A pipe support slides out of the way on a pair of parallel floor beams, which we need at 80 a year. The support's saddle is 180 mm long, must travel at least 240 mm, and shares the beams with a fixed deck plate 160 mm long. The beams rest on cross plates 10 mm thick, and the saddle's underside runs 130 mm above the floor. Guides between the beams reach up to 12 mm under each beam's upper edge to stop the saddle tipping, and a hand screw clamps it by pressing on one beam's outer side, 25 mm below the top. Together the beams carry 2 kN. They are welded to their neighbours and stand in grinding dust.

The guides need a ledge on the inner side and the clamp a flat wall on the outer side. A channel with its open side inward gives both without machining.

The height is fixed: 130 less 10 leaves 120 mm. The section is UPE 120 in S235, a rolled channel of 120 x 60 mm with 8 mm flanges and a 5 mm web. Its 55 mm deep opening takes the guides' 12 mm lips with ease. The program still draws the web 8 mm thick, which no standard rolled channel of this size has: the web must be changed to 5 mm before the beam is ordered.

The length is 610 mm, which leaves the saddle 610 - 160 - 180 = 270 mm of travel. Strength is no concern: 1 kN in the middle of a beam supported at its ends bends it with about 2.5 MPa.

The beam is sawn from channel, has no holes, and is painted with its weldment.

CAD program (CadQuery, mm):

```python
"""Track beam. Its back lies on z = 0."""

import cadquery as cq

TRACK_X = (-900, -290)
TRACK_W = 60
TRACK_H = 120
TRACK_WALL = 8  # channels, open toward each other

length = TRACK_X[1] - TRACK_X[0]
beam = (
    cq.Workplane("XY")
    .box(length, TRACK_H, TRACK_W, centered=(True, True, False))
    .cut(
        cq.Workplane("XY", origin=(0, 0, TRACK_WALL)).box(
            length,
            TRACK_H - 2 * TRACK_WALL,
            TRACK_W - TRACK_WALL,
            centered=(True, True, False),
        )
    )
)

result = beam
```
